The pressure housing of a towed sewer camera needs a body between its rear bulkhead and its window nose. Both ends close alike: an M72 × 1.5 thread, 11 mm long, then a 68.5 mm spigot that reaches 25 mm in and carries a 65 × 2 O-ring on a 65.4 mm groove, 19.3 to 22 mm from the end face. The end faces stand 406 mm apart. Inside, optics plates of 67.2 mm diameter slide through; outside, a lined clamp and a lamp collar grip a 76 mm diameter. Water presses from outside with 2 bar, and grit scours the surface. The ends are opened for service. One per camera, 20 a year.

Bought polished 304 tube, 76 mm outside and 68 mm inside, already fits the clamp and passes the plates with 0.4 mm to spare all round. Only its ends need turning.

Each end has the M72 × 1.5 thread, a 3 mm relief, and a seal bore of 68.6 mm down to 27 mm depth. That bore squeezes the 2 mm O-ring to 1.6 mm, a fifth.

The order matters. The fitted O-ring is about 69.4 mm across and the thread's crests leave about 70.4 mm, so the ring passes the thread without being cut. A cone that starts at 69.8 mm then leads it into the seal bore.

The wall is thinnest at the relief, 1.8 mm. At 2 bar it carries 0.2 × 38 / 1.8 = 4 MPa, so strength is no concern; the 4 mm wall between the ends serves against dents.

The part in CadQuery (millimetres):

```python
"""Camera tube."""

import cadquery as cq

TUBE_D = 76
TUBE_L = 406
TUBE_BORE = 68
END_THREAD, END_THREAD_L, END_RELIEF = (72, 1.5), 11, 3  # both ends alike
SEAL_BORE = 68.6
SEAL_DEPTH = 27


def section(outside, inside):
    """Half section of a round piece about z, from its outer and inner lines of (diameter, z), both with z rising."""
    return cq.Workplane("XZ").polyline([(d / 2, z) for d, z in [*outside, *inside[::-1]]]).close()


def tube_end(thread_d):
    """Inner line at either end of the tube, by depth: thread, relief, lead-in and seal bore."""
    lead = END_THREAD_L + END_RELIEF
    relief_d = END_THREAD[0] + 0.4
    return [(END_THREAD[0] + 1, 0), (thread_d, (END_THREAD[0] + 1 - thread_d) / 2), (thread_d, END_THREAD_L),
            (relief_d, END_THREAD_L), (relief_d, lead), (SEAL_BORE + 1.2, lead), (SEAL_BORE, lead + 2),
            (SEAL_BORE, SEAL_DEPTH), (TUBE_BORE, SEAL_DEPTH + 0.5)]


end = tube_end(END_THREAD[0])
tube = section(
    [(TUBE_D, 0), (TUBE_D, TUBE_L)], end + [(d, TUBE_L - z) for d, z in end[::-1]]
).revolve(360, (0, 0, 0), (0, 1, 0))

result = tube
```
